In a measuring glove the whole thumb rolls on one overhung shaft, and a magnetic sensor reads its angle. This piece houses both. 300 a year.

Datum: its front face, which looks toward the thumb; depths run inward.

- Outside: a bore of 6.5 mm, reamed 6.8 mm deep, which is slit and clamped by two screws. A shoulder 6.3 mm across stops the piece at the bottom.
- Inside: two bushes, 5.0 mm outside, one from the face to 2.0 mm deep and one from 2.9 to 5.0 mm. The front one has a flange of 5.8 x 0.75 mm, which lies on the face. A 4.8 mm collar of the shaft turns between them.
- The shaft is 4 mm thick and ends at 5.0 mm with a magnet. A round circuit board, 5.6 x 0.6 mm, ends flush with the back, and its chip needs 1.2 mm in front of it.
- Load: 1.4 N m of tilt from the thumb, through the bushes.
- Other sensors' magnets turn close by, the nearest about 10 mm from the chip, and must not disturb the reading.

Stray fields decide the material. Ferritic stainless 430 is soft-magnetic, so it leads the neighbours' fields round the chip, and, once passivated, it resists rust. But the tube is open at the back, close to the chip, and the nearest neighbour lies on that side. Both magnets are 2.5 x 1 mm, so at 10 mm the neighbour's field is about 1% of the one that the chip reads; with no sleeve that would shift the angle by about 0.01 rad, or 0.6°. How much of it the sleeve leaves is still to be measured: hold the roll, turn the neighbour and watch the reading. If it shifts, the controller must subtract the shift, which depends only on the two angles that it reads anyway.

It is a turned tube, 6.48 mm outside and 6.8 mm long. The outside and the 5.02 mm seat of both bushes are cut in one chucking, so the thumb's axis runs true to the clamped bore. The 0.02 mm of play at the bushes is room for retaining compound. The wall there is 0.73 mm, and 0.54 mm at the nose. Behind the nose the clamp backs it all round but for its slit and, over the last 1.5 mm, a 2.8 mm hole for leads.

At 5.0 mm depth the bore narrows to 4.7 mm. The rear bush stops on this lip, while the shaft's end stays free. The lip is 1.2 mm long, which is just the chip's room. Behind it a step of 5.7 x 0.6 mm, bored from the back, takes the board flush.

The front has a nose 6.1 mm across and 0.6 mm long.

CAD program (build123d, mm):

```python
"""Roll sleeve."""

from build123d import *

ENCODER_D, ENCODER_L = 6.5, 5.0
BOND = 0.02  # play for retaining compound, of the kind that lets go when warmed
BEARING_D = 5.0
BEARING_W = 1.5
SLEEVE_LIP, SLEEVE_MOUTH = 0.3, 4.2
ENCODER_BOARD_D, ENCODER_BOARD_T = 5.6, 0.6
COLLAR_L = 0.2
HEAD_L = 1.2
NOSE_D = 6.1
NOSE_L = 0.6
MAGNET_AT = -SLEEVE_LIP - BEARING_W - COLLAR_L - HEAD_L  # the shaft's back end, from a plane that lies ROLL_NOSE behind the front face
ROLL_NOSE = 1.8
ROLL_LIP = 4.7


def outline(corners, grow=0):
    """A polygon; a corner's third number is its radius."""
    with BuildSketch() as s:
        Polygon(*[c[:2] for c in corners], align=None)
        for c in corners:
            if len(c) > 2 and c[2]:
                fillet(s.vertices().sort_by_distance((c[0], c[1], 0))[0], c[2])
        if grow:
            offset(amount=grow)
    return s.sketch


def spun(profile):
    """Revolves a half section (radius, z) about z."""
    return revolve(Plane.XZ * outline(profile), Axis.Z)


def sleeve_profile(roll=False):
    """Soft-magnetic sleeve: a lip for the bearing, and a step at the back for the board. The roll joint's is longer, and has its lip behind its two bushes."""
    out, seat, step = (ENCODER_D - BOND) / 2, (BEARING_D + BOND) / 2, ENCODER_BOARD_D / 2 + 0.05
    back = -ENCODER_L - roll * ROLL_NOSE
    front, behind, lip = (seat, ROLL_LIP / 2, MAGNET_AT - ROLL_NOSE) if roll else (SLEEVE_MOUTH / 2, seat, -SLEEVE_LIP)
    return [(front, 0), (NOSE_D / 2, 0), (NOSE_D / 2, -NOSE_L), (out, -NOSE_L - 0.2), (out, back), (step, back), (step, back + ENCODER_BOARD_T), (behind, back + ENCODER_BOARD_T), (behind, lip), (front, lip)]


roll = True

with BuildPart() as p:
    spun(sleeve_profile(roll))

result = p.part
```
